- Cover for two stacked gear pairs on the side of a robot wrist; it also supports the outer ends of their two spindles.
- Datum: joint face y = 0, y outward; x = 0 on the front spindle, the rear one at x = -124.
- Joint outline: radius 101 round the front spindle, 65 round the rear, joined by tangents.
- Ten M5 threads: at radius 95 from the front centre at ±20°, ±60° and ±100°; at radius 59 from the rear centre at 100°, 153°, 207° and 260°.
- Two 6 mm pins, at x = 95 and x = -183; the one at x = 95 is a diamond pin, which gives way along x.
- Gears: 164 and 92 across the tips, up to y = 18.
- Spindle bearings 28 outside × 7, from y = 22 to y = 29, up to about 450 N each.
- Must hold grease and keep out splashes. It rides at the end of a long arm, so weight counts.
- 400 a year.

Weight at the arm's end and a modest bearing load point to aluminium. I cast the cover in A356 in sand, with the mould parted at the joint face. The pattern forms the inside too, so no core is needed.

The wall is 16 mm at the joint. With the draft inside, that leaves at least 2.3 mm round the gear tips, and room for the screws, which stand 6 mm in from the rim. Each screw sits in a 10 mm wide pocket open to the outside, on a lip 10 mm thick. Behind the pocket 5 mm of wall remain, so the grease room stays closed. The joint face is flat and goes on with liquid gasket, which is not drawn.

The cover is 39 mm high with a roof of 8 mm. Two 46 mm bosses hang from the roof and hold the spindle bearings. Their bores are machined from the joint side, and the two pin holes put them in line with the spindles. A threaded plug in the roof gives access for grease.

The part in build123d (millimetres):

```python
"""Wrist cover. The origin is the wrist's centre, so the joint face lies at y = 92 here; x is as in the brief."""

import math
from collections import namedtuple
from functools import cache
from build123d import *

DRAFT, POCKET_DRAFT = 1.1, 2  # degrees, on the castings' outside and in pockets that the pattern forms
LEAD_IN = 0.8
LIGHT_PRESS = 0.01
PITCH = {3: 0.5, 4: 0.7, 5: 0.8, 6: 1, 8: 1.25, 10: 1.5, 12: 1.75, 16: 2, 20: 2.5}
CLEARANCE = {3: 3.4, 4: 4.5, 5: 5.5, 6: 6.6, 8: 9, 10: 11, 12: 13.5, 16: 17.5, 20: 24}
COUNTERBORE = {5: 10, 6: 11, 8: 15, 10: 18, 12: 20}
PLUG_THREAD = 10
PLUG_PITCH = 1
DOWEL_D, DOWEL_LENGTH = 6, 16
WRIST_MODULE = 2
WRIST_PINION_TEETH = 44
WRIST_WHEEL_TEETH = 80
CASE_JOINT = 92
COVER_CEILING = 116
COVER_TOP = 131
OVAL_FRONT, OVAL_REAR, OVAL_WALL, COVER_EDGE, COVER_LIP = 101, 65, 16, 22, 10
OVAL_SCREWS_IN = 6  # from the rim; 5 of wall stand behind each screw's pocket
SPINDLE_SHOULDER = 114
Bearing = namedtuple("Bearing", "bore outer wide")
SPINDLE_BEARING = Bearing(15, 28, 7)
STATION = WRIST_MODULE * (WRIST_PINION_TEETH + WRIST_WHEEL_TEETH) / 2


def polar(radius, angle, centre=(0, 0)):
    return centre[0] + radius * math.cos(math.radians(angle)), centre[1] + radius * math.sin(math.radians(angle))


def left(x, y, z):
    return Plane((x, y, z), (1, 0, 0), (0, 1, 0))


def right(x, y, z):
    return Plane((x, y, z), (1, 0, 0), (0, -1, 0))


def rounded(corners):
    """A face from corners (u, v) or (u, v, radius)."""
    with BuildSketch() as sketch:
        Polygon(*[c[:2] for c in corners], align=None)
        for u, v, radius in (c for c in corners if len(c) > 2):
            fillet(sketch.vertices().sort_by_distance((u, v, 0))[0], radius)
    return sketch.sketch


def belt(circles, inset=0):
    """A face whose outline runs anticlockwise round circles (u, v, radius); a negative radius is a hollow."""
    circles, spans = [(u, v, r - inset) for u, v, r in circles], []
    for (u0, v0, r0), (u1, v1, r1) in zip(circles, circles[1:] + circles[:1]):
        out = math.degrees(math.atan2(v1 - v0, u1 - u0) - math.acos((r0 - r1) / math.hypot(u1 - u0, v1 - v0)))
        spans.append((polar(r0, out, (u0, v0)), polar(r1, out, (u1, v1)), out))
    with BuildSketch() as sketch:
        with BuildLine():
            for (u, v, r), before, after in zip(circles, spans[-1:] + spans, spans):
                turn = (after[2] - before[2]) % 360 - 360 * (r < 0)
                ThreePointArc(before[1], polar(r, before[2] + turn / 2, (u, v)), after[0])
                Line(after[0], after[1])
        make_face()
    return sketch.sketch


def slab(outline, face, thick, edge=0):
    """The outline laid on the face and extruded along its normal, with rounded edges."""
    with BuildPart() as part:
        extrude(face * outline, thick, dir=face.z_dir)
        if edge:
            fillet(part.edges(), edge)
    return part.part


def lean(high, angle=DRAFT):
    """How far a drafted wall of this height leans in."""
    return high * math.tan(math.radians(angle))


def drafted(outline, face, high, below=0, angle=DRAFT, edge=0):
    """The outline laid on the face, narrowing along its normal and, if it reaches below, against it too; its ends are rounded by edge."""
    with BuildPart() as part:
        for amount in filter(None, (high, -below)):
            extrude(face * outline, abs(amount), dir=face.z_dir * math.copysign(1, amount), taper=angle)
        if edge:
            levels = part.edges().group_by(Axis(face.origin, face.z_dir))
            fillet(levels[-1] + levels[0] if below else levels[-1], edge)
    return part.part


def turned(profile, face=Plane.XY):
    """A solid of revolution about the face's normal, from corners (diameter, height) or (diameter, height, radius)."""
    with BuildPart() as part:
        revolve(face * (Plane.XZ * rounded([(c[0] / 2, *c[1:]) for c in profile])), Axis(face.origin, face.z_dir))
    return part.part


def boss(face, d, high, edge=0):
    """A disc with draft."""
    top = d - 2 * lean(high)
    return turned([(0, 0), (d, 0), (top, high, edge) if edge else (top, high), (0, high)], face)


Facing = namedtuple("Facing", "face outer inner", defaults=[0])  # a ring, or the rectangle outer = (u0, v0, u1, v1)
Bore = namedtuple("Bore", "face steps through", defaults=[False])  # steps (diameter, depth), each with a lead-in
Holes = namedtuple("Holes", "face spots kind d depth pitch head sink point", defaults=[0, 0, 0, 0])
Notches = namedtuple("Notches", "face ends wide high")  # screw pockets that open to the rim, each from its hole outward


def tapped(face, spots, m, depth, pitch=None):
    return Holes(face, spots, "tap", m, depth, pitch or PITCH[m])


def drilled(face, spots, m, depth, sink=0):
    """Clearance holes for screws of size m, counterbored by sink."""
    return Holes(face, spots, "drill", CLEARANCE[m], depth, 0, COUNTERBORE[m] if sink else 0, sink)


def reamed(face, spots, d, depth):
    return Holes(face, spots, "ream", d, depth)


def plugged(face, spots, wall):
    return tapped(face, spots, PLUG_THREAD, wall + 1, PLUG_PITCH)  # to fill and drain a grease room


def drill_depth(holes):
    return holes.depth + {"tap": 3 * holes.pitch, "ream": 2, "drill": 0}[holes.kind]


def cutters(features):
    """The solids that bores and holes take away."""
    solids = []
    for f in features:
        if isinstance(f, Bore):
            profile, top = [(0, 0)], 0
            for d, depth in f.steps:
                profile += [(d + 2 * LEAD_IN, -top), (d, -top - LEAD_IN), (d, -depth)]
                top = depth
            solids.append(turned(profile + [(0, -top)], f.face))
        elif isinstance(f, Notches):
            solids += [slab(belt([(*inner, f.wide / 2), (*outer, f.wide / 2)]), f.face, f.high + 1) for inner, outer in f.ends]
        elif isinstance(f, Holes):
            mouth = [(0, 0), (f.head, 0), (f.head, -f.sink), (f.d, -f.sink)] if f.sink else [(0, 0), (f.d, 0)]
            core = f.d - f.pitch if f.kind == "tap" else f.d - 0.08
            tip = [(core, -f.depth), (core, -drill_depth(f))] if f.kind != "drill" else []
            hole = turned(mouth + [(f.d, -f.depth)] + tip + [(0, -drill_depth(f) - f.point)])
            solids += [f.face.location * Pos(u, v) * hole for u, v in f.spots]
    return solids


OVAL = [(0, 0, OVAL_FRONT), (-STATION, 0, OVAL_REAR)]
OVAL_SPOTS, OVAL_RIM = ([polar(OVAL_FRONT + out, a) for a in (-100, -60, -20, 20, 60, 100)] + [polar(OVAL_REAR + out, a, (-STATION, 0)) for a in (100, 153, 207, 260)] for out in (-OVAL_SCREWS_IN, 8))
OVAL_DOWELS = [polar(OVAL_FRONT - OVAL_SCREWS_IN, 0), polar(OVAL_REAR - OVAL_SCREWS_IN, 180, (-STATION, 0))]


@cache
def wrist_cover_casting():
    with BuildPart() as cover:
        add(drafted(belt(OVAL), left(0, CASE_JOINT, 0), COVER_TOP - CASE_JOINT, edge=COVER_EDGE))
        add(drafted(belt(OVAL, OVAL_WALL), left(0, CASE_JOINT, 0), COVER_CEILING + 7 - CASE_JOINT, angle=POCKET_DRAFT, edge=6), mode=Mode.SUBTRACT)
        add([boss(right(x, COVER_TOP - 3, 0), 46, COVER_TOP - 3 - SPINDLE_SHOULDER - 1) for x in (0, -STATION)])  # for the spindles' bearings
    return cover.part


COVER_HOLES = drilled(left(0, CASE_JOINT + COVER_LIP, 0), OVAL_SPOTS, 5, COVER_LIP + 1)
COVER_POCKETS = Notches(COVER_HOLES.face, list(zip(OVAL_SPOTS, OVAL_RIM)), COUNTERBORE[5], COVER_TOP - CASE_JOINT - COVER_LIP)
COVER_PLUG = plugged(left(-STATION / 2, COVER_TOP, 0), [(0, 0)], COVER_TOP - COVER_CEILING - 7)
WRIST_COVER_FEATURES = [
    Facing(right(0, CASE_JOINT, 0), (-STATION - OVAL_REAR, -OVAL_FRONT, OVAL_FRONT, OVAL_FRONT)), reamed(right(0, CASE_JOINT, 0), OVAL_DOWELS, DOWEL_D, DOWEL_LENGTH / 2 + 1), COVER_POCKETS, COVER_HOLES, COVER_PLUG,
    *[Bore(right(x, SPINDLE_SHOULDER + 1, 0), [(SPINDLE_BEARING.outer - LIGHT_PRESS, SPINDLE_BEARING.wide - 1), (SPINDLE_BEARING.outer - 5, SPINDLE_BEARING.wide + 1)]) for x in (0, -STATION)],
]
blank = wrist_cover_casting()
features = WRIST_COVER_FEATURES

with BuildPart() as part:
    add(blank)
    add(cutters(features), mode=Mode.SUBTRACT)

result = part.part
```
